A lift cylinder hangs by two steel pins, one on each side, and rocks about them by roughly 9 degrees as an arm goes up and down. Design the bearing that sits between each pin and its aluminium block.

The pin is 24.95 mm in diameter and 25 mm long. The block is 25 mm thick with a 32 mm through bore. The two blocks are bolted to a welded bracket, so a pin may lie up to 0.5 degrees askew in its bore and must not bind or bear on an edge. The blocks sit on two upright faces, milled to one plane, and each is held by two M10 screws in 11 mm holes, 27 mm above and below the pin's axis.

The cylinder pushes with 4,710 N at full pressure, shared by both pins. Movement is slow, several hundred strokes a day, in dusty halls. We use 40 a year.

Slow rocking under a modest load suits a plain bush; the misalignment is the real problem. In a straight 25 mm bore with 0.1 mm of play, a pin could tilt only 0.1 / 25, or 0.23 degrees, before it bore on both edges.

So the bore is crowned. Only an 8 mm land in the middle is 25.05 mm; from there it opens to 25.7 mm at both mouths. Pressing the bush in closes the land by about 0.02 mm, so on it the pin can tilt 0.08 / 8, or 0.57 degrees, which still covers the 0.5.

That keeps the pin from binding, but under load a pin left askew would bear on one end of the land. So the bush alone misses that need, and the blocks must be lined up as they are fitted. They don't find their angle by themselves, as the play hides up to 0.57 degrees. Before a block is tightened, the gap between it and the cylinder's flat shoulder at the pin's root is made even above and below the pin, to 0.05 mm by feeler gauge. Over the 30 mm between those two spots that is 0.1 degrees, or 0.013 mm along the land, which the bronze beds in to. To turn a block by 0.5 degrees, its holes must shift by 0.24 mm at the screws, and they have 0.5 mm each way. In the other direction the milled faces keep the blocks in line.

Each pin carries 2,355 N. On 8 x 25 mm that is 12 MPa, a light load for phosphor bronze on greased steel. The bore is packed with grease at fitting; the wide mouths hold a supply, and the outer one is wiped and refilled against the dust.

The bush is as long as the block is thick and 32.04 mm outside, a press fit in the 32 mm bore. It is turned in two set-ups, and the land is finished together with the outside so that they run true.

The model, in CadQuery:

```python
"""Trunnion bush. The pin can tilt 0.5 degrees in it without binding; once the blocks are lined up, the cylinder's full force is 12 MPa on the land."""

import cadquery as cq

lead_in = 0.5
seat_grip = 0.02
block_t = 25
trunnion_bush, trunnion_land, trunnion_mouth = (25.05, 32), 8, 25.7  # bore and outside; the bore is crowned, and bears on a land in its middle

bore_r, mouth_r = trunnion_bush[0] / 2, trunnion_mouth / 2
outside_r = trunnion_bush[1] / 2 + seat_grip

trunnion_bush_section = [
    (outside_r - lead_in, 0),
    (outside_r, lead_in),
    (outside_r, block_t - lead_in),
    (outside_r - lead_in, block_t),
    (mouth_r, block_t),
    (bore_r, (block_t + trunnion_land) / 2),
    (bore_r, (block_t - trunnion_land) / 2),
    (mouth_r, 0),
]

result = (
    cq.Workplane("XZ")
    .polyline(trunnion_bush_section)
    .close()
    .revolve(360, (0, 0, 0), (0, 1, 0))
)
```
